The forearm of a robot rolls about its own length. A small gearhead drives it through one pair of spur gears, and the smaller gear is wanted here.

- Large gear: module 2, 57 teeth, its axis 82 mm from the gearhead's. It is split into two halves that springs turn against each other with 71 N m, so they press on opposite flanks. Its teeth span 1 to 19 mm from the gearhead's output face.
- Gearhead output: a flat flange 40 mm across, with a 14 mm centring bore 4 deep and six M4 threads on a 28 circle, 9 deep.
- Peak torque at the large gear: 90 N m.
- Grease lubricated, reversing all day, with no play allowed at the joint to the gearhead.
- 200 are made a year.

A centre distance of 82 mm at module 2 leaves 25 teeth. The face is 20 mm wide, so both halves of the large gear stay fully in mesh.

A 3 mm spigot, ground to 13.96, centres the gear, and six M4 of class 12.9 clamp it. The peak is 90 × 25/57 = 39.5 N m, or 1.6 kN along the pitch circle. The springs press each half on its flank with another 71 / 0.057 = 1,250 N. These two forces cancel as torque, but all flanks push the gears apart, with (1.6 + 2 × 1.25) × tan 20° = 1.5 kN. Together the joint carries √(1.6² + 1.5²) = 2.2 kN. The worst screw then has to hold 39.5 / (0.014 × 6) + 2,200 / 6 = 840 N. At 6.2 kN of preload and a friction of 0.14 it holds 870. That is only 30 N more, and even a torque wrench can leave a screw a fifth short of its preload, where it holds 690: by friction alone the joint may slip. So its faces must be free of grease and bonded with anaerobic retaining compound, and the screws set with a torque wrench. Over the flange's 1,000 mm² the bond alone would see under 6 N/mm², and such compounds hold over 15 on steel. With four screws friction would fall far short.

The heads sink 7 mm into the front face. Their counterbores reach a radius of 18 and the tooth roots lie at 22.5, so 4.5 mm remains.

Reversing flanks need hardness: 16MnCr5, turned, drilled, hobbed and case hardened.

The model, in CadQuery:

```python
"""Roll pinion."""

import math
import cadquery as cq

PLAY = 0.04  # off the diameter of every pilot
LEAD = 0.6  # lead-in chamfer
CLEAR = 4.5
HEAD_D = 7  # ISO 4762

MODULE = 2
TEETH = 25
BACKLASH = 0.1
RADIUS = MODULE * TEETH / 2
TIP_D = MODULE * (TEETH + 2)

START, END = -3, 20
PILOT_D = 14 - PLAY


def polar(radius, angle):
    return radius * math.cos(math.radians(angle)), radius * math.sin(math.radians(angle))


def half_tooth(r):
    """Half the angle that a 20 degree involute tooth takes up at that radius."""
    pressure = math.radians(20)
    here = math.acos(min(1, RADIUS * math.cos(pressure) / r))
    at_pitch = (math.pi * MODULE / 2 - BACKLASH) / (2 * RADIUS)
    return math.degrees(at_pitch + math.tan(pressure) - pressure - math.tan(here) + here)


def gap():
    """The gap between two teeth; the first tooth points along +x."""
    root, past = RADIUS - 1.25 * MODULE, TIP_D / 2 + 0.15 * MODULE
    foot = max(root + 0.1, RADIUS * math.cos(math.radians(20)))
    radii = [root, *(foot + (past - foot) * f for f in (0, 0.45, 1))]
    near = [polar(r, half_tooth(r)) for r in radii]
    far = [polar(r, 360 / TEETH - half_tooth(r)) for r in radii]
    return (
        cq.Workplane("XY")
        .moveTo(*near[0])
        .lineTo(*near[1])
        .threePointArc(near[2], near[3])
        .lineTo(*far[3])
        .threePointArc(far[2], far[1])
        .lineTo(*far[0])
        .close()
        .extrude(END)
    )


pinion = (
    cq.Workplane("XZ")
    .polyline([
        (0, START),
        (PILOT_D / 2 - LEAD, START),
        (PILOT_D / 2, START + LEAD),
        (PILOT_D / 2, 0),
        (TIP_D / 2 - LEAD, 0),
        (TIP_D / 2, LEAD),
        (TIP_D / 2, END - LEAD),
        (TIP_D / 2 - LEAD, END),
        (0, END),
    ])
    .close()
    .revolve(360, (0, 0, 0), (0, 1, 0))
)

tooth_gap = gap()
for k in range(TEETH):
    pinion = pinion.cut(tooth_gap.rotate((0, 0, 0), (0, 0, 1), 360 * k / TEETH))

# gearhead bolts
bolts = (
    cq.Workplane("XY")
    .polarArray(14, 30, 360, 6)
    .circle(CLEAR / 2)
    .extrude(END)
)
heads = (
    cq.Workplane("XY", origin=(0, 0, END))
    .polarArray(14, 30, 360, 6)
    .circle((HEAD_D + 1) / 2)
    .extrude(-7)
)
pinion = pinion.cut(bolts).cut(heads)

result = pinion
```
